Without a stop, the thumb nut of a caliper would run off its screw. This part closes the free end of that screw, where hands also brush against it.

- Screw: M5 × 0.8 with a chamfered end. Only about 3 mm of its length is available here.
- The nut's flat back, 7 mm across around the thread, runs against this part. When forced it presses with 350 N and tries to unscrew it with up to 0.35 N m.
- At assembly the screw is driven home by gripping this part in a padded collet.
- No sharp edges or open thread at the outer end; at most 10 mm across.
- 20,000 a year, in oil and swarf.

A ball has no edge to catch a hand, and a blind hole covers the end of the thread. It is drilled, tapped and turned from C360 brass bar with its mouth outward, and the parting blade forms the far half.

The hole sets the diameter. The screw goes in 3 mm, the tap needs 1.2 mm more, the drill another 1.2 mm, and its point 0.8 mm. In an 8 mm ball with its mouth cut flat 2.8 mm from the centre, that leaves 0.6 mm of wall. A 7 mm ball cut at the same place would leave 0.1 mm, and its mouth would be narrower than the thread.

The flat mouth is a ring 5.7 mm across that meets the nut squarely: 350 N on about 6 mm² is 58 MPa. Locking compound has to resist the unscrewing torque, which is to be tested.

The model, in CadQuery:

```python
"""End ball."""

from math import radians, tan
import cadquery as cq

THREAD_D = 5
PITCH = 0.8
TAP_LEAD = 1.5 * PITCH  # in a blind hole the tap goes so far past the screw, and the drill past the tap
DRILL_POINT = 140
BALL_D, BALL_FLAT = 8, 2.8  # from the centre to the mouth
BALL_GRIP = 3  # depth of the screw in its blind hole


def slope(angle):
    return tan(radians(angle))


def blind_depths(grip):
    """How deep a blind hole is tapped and drilled, if the screw goes in so far."""
    return grip + TAP_LEAD, grip + 2 * TAP_LEAD


def tapped_hole(grip):
    """A blind hole for the screw from the origin down, ending in the drill's point."""
    core, (tapped, drilled) = (THREAD_D - PITCH) / 2, blind_depths(grip)
    return (
        cq.Workplane("XZ")
        .polyline([(0, 0), (0, -drilled - core / slope(DRILL_POINT / 2)), (core, -drilled),
                   (core, -tapped), (THREAD_D / 2, -tapped), (THREAD_D / 2, 0)])
        .close()
        .revolve(360, (0, 0), (0, 1))
    )


hole = tapped_hole(BALL_GRIP)
above_mouth = cq.Workplane("XY", origin=(0, 0, BALL_FLAT)).rect(2 * BALL_D, 2 * BALL_D).extrude(BALL_D)
ball = (
    cq.Workplane("XY")
    .sphere(BALL_D / 2)
    .cut(above_mouth)
    .cut(hole.translate((0, 0, BALL_FLAT)))
)

result = ball
```
